- Upper casing and carrying handle of a window cleaning robot; it also lets out the fan's air. 100,000 a year.
- Datum: glass z = 0, origin midway between the pads, x lengthwise.
- Base: seam at z 35.5. Its rim has 70.3 mm arcs about x = ±74, joined by hollow 440.7 mm arcs; a tongue 2 mm high stands inside at 69 mm radius. Screw posts end at z 44, at ±(132, 0), ±(113, 44.5) and ±(19, -54).
- Fan motor: 36 mm across on the z axis, up to z 80. Fan inlet: 437 mm².
- Water tank: x -30 to 3.5, outward from y = -45.5, top at z 63; another half a turn round. Both are filled from outside.
- On the centre line: 32 mm badge at x 0, signal window x 69 to 110, button x -89.5, 8 mm power socket x -118. Switch board screws: (-89.5, ±12.5), z 52.5.
- Load: 1.15 kg lifted, or a 70 N pull against suction.

The casing is handled, seen and made in large numbers, so it is injection-moulded ABS with walls of about 2 mm. The motor reaches z 80, so the middle rises into an arched grip along x, with about 3 mm over the motor.

On each side a scoop about 96 mm long and 11 mm high takes four fingertips. The back walls are 56 mm apart. Each scoop lies under a brow, about 3 mm deep, that a straight-opening mould can't form, so it takes a slide. The same slide forms 18 upright slots, 2 mm wide. Together the 36 slots open about 520 mm², more than the fan's 437 mm² inlet.

Notches at the waist leave the tanks' fillers open. Badge, window and button sit in recessed seats. Six bosses hang down to z 44, so the screws enter from below and stay out of sight. At 70 N each carries about 12 N.

The model, in build123d:

```python
"""Top shell."""

import functools
import math
from build123d import *

PAD_X = 74                      # each pad's axis from the middle
RIM_R, WAIST_R = 71, 440        # the shell's rim: an arc round each pad, and a hollow arc on each side
WALL, DRAFT, PIN_DRAFT = 2, 1, 0.6
SEAM_Z = 35.5                   # black base meets white shell
HALF_TURNS = (0, 180)           # scoops, slots, end recesses and tank notches repeat half a turn round the fan
SKIRT = [(RIM_R, SEAM_Z), (69.6, 48), (67.3, 49.5)]       # radius about a pad, height: skirt and ledge
SKIRT_IN = [(69.2, SEAM_Z), (67.9, 46.8), (65.5, 48.2)]
LEDGE_Z = SKIRT[-1][1]
CHAMFER = [(65, -4.6), (44, 7.6)]                       # radius about a pad, height over the deck
CHAMFER_IN = [(63.3, -5.9), (44, 5.3)]
DECK = (68, 850, 450)                                   # crown: top, radius along, radius across
GRIP = (84, 355, 125)
GRIP_END, GRIP_SIDE, GRIP_FOOT = 122, 62, 44           # where its four arms have sunk under the deck
CRESCENT_ROUND, RECESS_ROUND, LEDGE_ROUND, SHOULDER_ROUND, ROOT_ROUND = 1.2, 2.5, 1.5, 1.5, 1.5
CRESCENT_Y, CRESCENT_Z, CRESCENT_R, CRESCENT_SLOPE = 39, 66, 290, 0.63
RECESS = [(63, -15.5), (150, -62), (150, 62), (63, 15.5)]
RECESS_Z, RECESS_SLOPE, RECESS_CORNER = 65, 0.38, 7
SCOOP_HALF, SCOOP_Y, SCOOP_R = 48, 28, 230              # finger scoop: half length, back wall and its radius
SCOOP_TOP, SCOOP_ARCH, SCOOP_ROUND = 78.3, 235, 3.5
VENTS, VENT_PITCH, VENT_W = 18, 4.9, 2
CAP_R = 16
CAP_Z = 85
CAP_BLEND = 2.5
WINDOW = (69, 14.5, 104, 24, 110)                       # inner x and half width, outer x and half width, tip of the arc
WINDOW_X, WINDOW_T, WINDOW_LEDGE = 90, 2.2, 2.5
BUTTON_X = -89.5
BEZEL_R, BEZEL_Z, BEZEL_NECK_R, BEZEL_FOOT = 8.5, 61.6, 7, 58.8
JACK_X, JACK_D = -118, 8
TOWERS = [(132, 0), (113, 44.5), (19, -54)]               # shell screws, from below
TOWER_Z = 44
PILOT_R = 1.15
BOSS_R = 3
SMALL_PILOT_R = 0.85
SMALL_BOSS_R = 2.3
TANK_X0 = -30
TANK_X1 = 3.5
TANK_FRONT_R = 66.8
TANK_BACK_Y = -45.5
SWITCH_Z = 52.5
SWITCH_SCREWS = [(BUTTON_X, -12.5), (BUTTON_X, 12.5)]


def slope(degrees):
    return math.tan(math.radians(degrees))


def both(points):
    """The points, and the same again half a turn round the fan."""
    return [*points, *((-p[0], -p[1], *p[2:]) for p in points)]


def outline(corners, grow=0.0, z=0.0):
    """A face at height z from corners (x, y, radius) that run anticlockwise, with every side moved out by grow."""
    points, turns = [Vector(c[0], c[1], z) for c in corners], []
    for k, corner in enumerate(corners):
        a, b = (points[k] - points[k - 1]).normalized(), (points[(k + 1) % len(points)] - points[k]).normalized()
        left, half = math.copysign(1, a.cross(b).Z), math.radians(a.get_angle(b)) / 2
        out = (a - b).normalized() * left
        tip, r = points[k] + out * (grow / math.cos(half)), corner[2] and max(corner[2] + left * grow, 0.3)
        turns.append((tip - a * (r * math.tan(half)), tip - out * (left * r * (1 / math.cos(half) - 1)), tip + b * (r * math.tan(half))))
    edges = []
    for turn, after in zip(turns, turns[1:] + turns[:1]):
        if (turn[0] - turn[2]).length > 1e-6:
            edges.append(Edge.make_three_point_arc(*turn))
        edges.append(Edge.make_line(turn[2], after[0]))
    return Face(Wire(edges))


def oblong(x0, x1, y0, y1, r=0.0):
    return [(x0, y0, r), (x1, y0, r), (x1, y1, r), (x0, y1, r)]


def drafted(corners, z0, z1, grow=0.0, draft=DRAFT):
    """The outline from its root at z0 to z1, narrowing by the draft; a negative draft widens it."""
    return Solid.make_loft([outline(corners, grow, z0).outer_wire(), outline(corners, grow - abs(z1 - z0) * slope(draft), z1).outer_wire()], ruled=True)


def profile(*corners):
    """A half section to revolve about z, from corners (r, z) or (r, z, radius) that run anticlockwise."""
    return Plane.XZ * outline([(*c, 0)[:3] for c in corners])


def rod(r, z0, z1, draft=0.0):
    """A round body from z0 to z1 with radius r at z1, thicker at its root z0 by the draft."""
    root = r + abs(z1 - z0) * slope(draft)
    plane = Plane((0, 0, z0), x_dir=(1, 0, 0), z_dir=(0, 0, z1 - z0))
    return Solid.make_cone(root, r, abs(z1 - z0), plane) if draft else Solid.make_cylinder(r, abs(z1 - z0), plane)


def boss(z0, z1, r=BOSS_R, pilot=PILOT_R, floor=None):
    """A screw boss from its root z0 to z1, cored down to its floor, with a lead-in."""
    way = math.copysign(1, z1 - z0)
    return rod(r, z0, z1, 0.75).cut(pilot_hole(z0 if floor is None else floor, z1, pilot, way, PIN_DRAFT))


def pilot_hole(floor, mouth, r, way=1, draft=0.0):
    """A cored hole of radius r under its lead-in, narrowing toward its floor by the draft."""
    return rod(r, floor, mouth, -draft).fuse(rod(r, mouth, mouth - 0.4 * way, 40))


def peanut(r, height):
    """The plan at radius r about the pads; height is a level, or gives one for each x and y."""
    reach = RIM_R + WAIST_R
    centre_y = math.sqrt(reach ** 2 - PAD_X ** 2)
    x, y, waist = PAD_X * (1 - r / reach), centre_y * r / reach, centre_y - reach + r
    plan = both([(x, -y), (PAD_X + r, 0), (x, y), (0, waist)])
    points = [(*p, height(*p) if callable(height) else height) for p in plan]
    return Wire([Edge.make_three_point_arc(points[k], points[k + 1], points[(k + 2) % 8]) for k in range(0, 8, 2)])


def peanut_loft(rows):
    return Solid.make_loft([peanut(*row) for row in rows], ruled=True)


def crown_z(crown, x, y):
    top, along, across = crown
    return top - x * x / (2 * along) - y * y / (2 * across)


def under(crown, sink=0.0):
    """All that lies under a crowned surface."""
    top, along, across = crown
    x, y, bow = 160, 85, (1, -1, 1)
    net = [[(i * x, j * y, top - sink - bow[i + 1] * x * x / (2 * along) - bow[j + 1] * y * y / (2 * across)) for j in (-1, 0, 1)] for i in (-1, 0, 1)]
    return Solid.extrude(Face.make_bezier_surface(net), (0, 0, -80))


def on_deck(x):
    """A frame on the deck's middle line, square to the deck."""
    return Pos(x, 0, crown_z(DECK, x, 0)) * Rot(0, math.degrees(math.atan(x / DECK[1])), 0)


def scoop_back(sink=0.0):
    """All that lies outside the back wall of the near finger scoop."""
    return Pos(0, -SCOOP_Y - SCOOP_R, 50) * Rot(0, 0, -90) * Solid.make_cone(SCOOP_R + sink - 0.6, SCOOP_R + sink + 0.6, 45)


def scoop_arch(sink=0.0):
    """The way into the near finger scoop: an arch that opens toward the slide."""
    def mouth(y, grow):
        half, top = SCOOP_HALF + grow, SCOOP_TOP - sink + grow / 3
        spring = top - half ** 2 / (2 * SCOOP_ARCH)
        arch = Face(Wire([Edge.make_three_point_arc((half, y, spring), (0, y, top), (-half, y, spring)), *Wire.make_polygon([(-half, y, spring), (-half, y, 55), (half, y, 55), (half, y, spring)], close=False).edges()]))
        return arch.fillet_2d(SCOOP_ROUND, arch.vertices().sort_by(Axis.Z)[-2:]).outer_wire()
    return Solid.make_loft([mouth(-20, -0.6), mouth(-60, 2.4)], ruled=True)


@functools.cache
def skin(sink=0.0):
    """The shell as one solid: outside at sink 0, and the room inside it at sink = WALL."""
    mix = lambda outer, inner: [tuple(a + (b - a) * sink / WALL for a, b in zip(*pair)) for pair in zip(outer, inner)]
    skirt = mix(SKIRT, SKIRT_IN)
    chamfer_rows = [(r, lambda x, y, lift=lift: crown_z(DECK, x, y) + lift) for r, lift in mix(CHAMFER, CHAMFER_IN)]
    foot = CRESCENT_R + sink * math.hypot(1, CRESCENT_SLOPE) + (GRIP_FOOT - 1 - CRESCENT_Z) * CRESCENT_SLOPE
    crescent = Pos(0, -CRESCENT_Y - CRESCENT_R, GRIP_FOOT - 1) * Rot(0, 0, -90) * Solid.make_cone(foot, foot + 50 * CRESCENT_SLOPE, 50)
    recess = drafted([(*c, RECESS_CORNER * (c[0] < PAD_X)) for c in RECESS], 52, 90, sink * 1.07 + (52 - RECESS_Z) * RECESS_SLOPE, -math.degrees(math.atan(RECESS_SLOPE)))
    reach = drafted(oblong(-SCOOP_HALF - sink, SCOOP_HALF + sink, -70, -10), 52, 92, draft=-DRAFT) if sink else scoop_arch()
    with BuildPart() as grip:
        add(under(GRIP, sink * 1.05))
        add(drafted(oblong(-GRIP_END, GRIP_END, -GRIP_SIDE, GRIP_SIDE), GRIP_FOOT, 90, draft=0), mode=Mode.INTERSECT)
        add([Rot(0, 0, turn) * cut for turn in HALF_TURNS for cut in (crescent, recess)], mode=Mode.SUBTRACT)
        if not sink:
            brows = lambda x0, x1: [e for e in grip.edges() if abs((p := e @ 0.5).Z - crown_z(GRIP, p.X, p.Y)) < 0.01 and x0 <= abs(p.X) < x1 and abs(p.Y) < GRIP_SIDE - 1]
            fillet(brows(1, GRIP_END - 1), RECESS_ROUND)
            fillet(brows(0, 1), CRESCENT_ROUND)
        add([Rot(0, 0, turn) * (scoop_back(sink) & reach) for turn in HALF_TURNS], mode=Mode.SUBTRACT)
    with BuildPart() as sides:
        add(peanut_loft([*([(skirt[0][0] + 0.05, SEAM_Z - 1)] if sink else skirt[:1]), *skirt[1:], *chamfer_rows, (40, 95)]))
        if not sink:
            round_at = lambda height: [e for e in sides.edges() if all(abs((p := e @ t).Z - height(p.X, p.Y)) < 0.3 for t in (0, 0.5, 1))]
            fillet(round_at(chamfer_rows[0][1]), SHOULDER_ROUND)
            fillet(round_at(lambda x, y: SKIRT[1][1]), LEDGE_ROUND)
    with BuildPart() as body:
        add(under(DECK, sink))
        add(grip.part)
        add(sides.part, mode=Mode.INTERSECT)
        # raised ring under the cap
        revolve(profile((0, 76), (CAP_R + 4.5 - sink, 76), (CAP_R + 1.6 - sink, CAP_Z + 1.5 - 1.7 * sink, 1), (0, CAP_Z + 1.5 - 1.7 * sink)), Axis.Z)
        if not sink:
            fillet([e for e in body.edges() if math.hypot((p := e @ 0.5).X, p.Y) < CAP_R + 5 and abs(p.Z - crown_z(GRIP, p.X, p.Y)) < 0.01], CAP_BLEND)
            # where the grip's walls meet the deck, inside the chamfer
            at_root = lambda p: abs(p.Z - crown_z(DECK, p.X, p.Y)) < 0.02
            fillet([e for e in body.edges() if all(at_root(e @ t) for t in (0, 0.3, 0.5, 1)) and math.hypot(max(abs((p := e @ 0.5).X) - PAD_X, 0), p.Y) < 50.5], ROOT_ROUND)
    return body.part


def window_outline(grow=0.0):
    x0, half0, x1, half1, tip = WINDOW
    with BuildSketch() as plan:
        with BuildLine():
            Polyline((x1, half1), (x0, half0), (x0, -half0), (x1, -half1))
            ThreePointArc((x1, -half1), (tip, 0), (x1, half1))
        make_face()
        if grow:
            offset(amount=grow, kind=Kind.INTERSECTION)
        fillet(plan.vertices(), 1.5)
    return plan.sketch.face()


def window_prism(grow, sink):
    """The window's plan, upright, over a flat seat that lies sink under the deck."""
    return Solid.extrude(Pos(0, 0, 50) * window_outline(grow), (0, 0, 17)).split(Plane(on_deck(WINDOW_X)).offset(-sink), Keep.TOP)


def tank_plan(back_y):
    """The near tank from above; its front follows the waist."""
    reach = RIM_R + WAIST_R
    front = lambda x: math.sqrt((reach - TANK_FRONT_R) ** 2 - x * x) - math.sqrt(reach ** 2 - PAD_X ** 2)
    return [(TANK_X0, front(TANK_X0) + 0.2, 1.2), (TANK_X1, front(TANK_X1) + 0.2, 1.2), (TANK_X1, back_y, 4.5), (TANK_X0, back_y, 4.5)]


@functools.cache
def vent_blades():
    """The slots of the near scoop."""
    blades = []
    for x in ((k - (VENTS - 1) / 2) * VENT_PITCH for k in range(VENTS)):
        y = -SCOOP_Y - x * x / (2 * SCOOP_R)
        low, high = crown_z(DECK, x, y) + 2.2, SCOOP_TOP - x * x / (2 * SCOOP_ARCH) - 0.6
        blades.append(Solid.extrude(Plane.XZ.offset(2.5 - y) * outline(oblong(x - VENT_W / 2, x + VENT_W / 2, low, high, VENT_W / 2 - 0.2)), (0, 5.5, 0)))
    return blades


@functools.cache
def shell_openings():
    """Tank notches, the seats of cap, window and bezel, and the holes for button and jack."""
    plan = tank_plan(TANK_BACK_Y)
    mouth = oblong(TANK_X0, TANK_X1, -72, -54)
    notch = drafted(plan, 44, 68, 0.1, -0.6).fuse(drafted(mouth, LEDGE_Z + 0.2, 68, 0.2, -0.6))
    return [*(Rot(0, 0, turn) * notch for turn in HALF_TURNS), rod(CAP_R + 0.15, CAP_Z, CAP_Z + 3),
            window_prism(0.15, WINDOW_T).fuse(window_prism(-WINDOW_LEDGE, WINDOW_T + 2.5)),
            Pos(BUTTON_X, 0) * rod(BEZEL_R + 0.15, BEZEL_Z, BEZEL_Z + 4).fuse(rod(BEZEL_NECK_R + 0.1, BEZEL_FOOT, BEZEL_Z)),
            Pos(JACK_X, 0) * rod(JACK_D / 2 + 0.25, 56.5, 62)]


@functools.cache
def shell_bosses():
    """What hangs inside the shell: screw bosses, and the pads under window and bezel"""
    hanging = [Pos(*at) * boss(66, TOWER_Z) for at in both(TOWERS)]
    hanging += [Pos(*at) * boss(64, SWITCH_Z, SMALL_BOSS_R, SMALL_PILOT_R) for at in SWITCH_SCREWS]
    hanging += [window_prism(1.8, WINDOW_T + 1.3), Pos(BUTTON_X, 0) * rod(BEZEL_R + 1.2, 64, BEZEL_Z - 1.8, 2)]
    return hanging


with BuildPart() as room:
    add(skin(WALL))
    add(shell_bosses(), mode=Mode.SUBTRACT)
with BuildPart() as shell:
    add(skin())
    add(room.part, mode=Mode.SUBTRACT)
    add(shell_openings(), mode=Mode.SUBTRACT)
    add([Rot(0, 0, turn) * blade for turn in HALF_TURNS for blade in vent_blades()], mode=Mode.SUBTRACT)

result = shell.part
```
